We need the screw that works a cable clamp in a terminal block. Distances run forward from the front face of a copper bar, in mm.

The screw's end pushes on that face. Its M8 × 1.25 thread runs in a steel frame with two threaded lips. With the clamp open the lips lie between 0.5 and 7; with it shut, between 16 and 22.5. A plastic front wall has its inner face at 30.4 and a 7.3 mm hole for a 6 mm hexagon key. Behind the wall, the bore is 12.4 in diameter.

The fitter tightens to 10 Nm, which presses the bar with about 8 kN. When he loosens it, the screw backs against the plastic wall and drives the frame open. It must neither come out through the hole nor leave the frame's thread. Two go into each block, so 200,000 a year, in a dry indoor cabinet.

Thread must reach from the very tip to 22.5 mm, because the lips pass over nearly all of that length. The tip is flat, 6.4 mm across behind a 0.8 mm chamfer, and presses the copper with 8,000 / 32 ≈ 250 MPa.

The head is 12 mm in diameter, so it cannot leave through the 7.3 mm hole, and 5 mm high. Overall length is 29 mm, which leaves 1.4 mm before the head meets the plastic wall. Backed out that far, the screw still holds the outer lip fully and the inner one in part.

The bolt steel 23MnB4 is cold headed with its socket, 6.1 mm across flats, and the thread is rolled. Hardened to class 10.9, it has ample reserve: at the thread's root, 8,000 / 32.8 ≈ 240 MPa of compression and about 190 MPa of torsional shear combine to at most about 410 MPa. A 7.2 mm neck ends the thread short of the head, and a 0.5 mm radius joins the two. Zinc plating protects it.

The part in build123d (millimetres):

```python
"""Screw. Origin on the flat tip, head up."""

from build123d import *

FRONT_WALL = 2.1
BAR_FRONT = 32.5
SOCKET, SOCKET_DEEP, SOCKET_CONE, SOCKET_FLAT = 6.1, 3.5, 0.9, 2
THREAD = 8
NECK = 7.2
NECK_L = 1.5
TIP_D = 6.4
HEAD_D, HEAD_H, HEAD_PLAY, EDGE_R = 12, 5, 1.4, 0.5
HEAD_AT = FRONT_WALL + HEAD_PLAY
SHANK = BAR_FRONT - HEAD_AT - HEAD_H


def socket_profile():
    """The socket's countersunk mouth and conical floor, as (radius, height)."""
    top, floor = SHANK + HEAD_H, SHANK + HEAD_H - SOCKET_DEEP
    return [(SOCKET / 2 + 0.6, top), (SOCKET / 2 - 0.1, top - 0.5), (SOCKET / 2 - 0.1, floor),
            (SOCKET_FLAT / 2, floor - SOCKET_CONE), (0, floor - SOCKET_CONE)]


top = SHANK + HEAD_H
with BuildPart() as screw:
    with BuildSketch(Plane.XZ) as section:
        Polygon((0, 0), (TIP_D / 2, 0), (THREAD / 2, (THREAD - TIP_D) / 2), (THREAD / 2, SHANK - NECK_L),
                (NECK / 2, SHANK - NECK_L), (NECK / 2, SHANK), (HEAD_D / 2, SHANK), (HEAD_D / 2, top), *socket_profile(), align=None)
        fillet([v for v in section.vertices() if v.Y == SHANK or v.X == HEAD_D / 2], EDGE_R)
    revolve(axis=Axis.Z)
    with BuildSketch(Plane.XY.offset(top)):
        RegularPolygon(SOCKET / 2, 6, major_radius=False)
    extrude(amount=-SOCKET_DEEP, mode=Mode.SUBTRACT)

result = screw.part
```
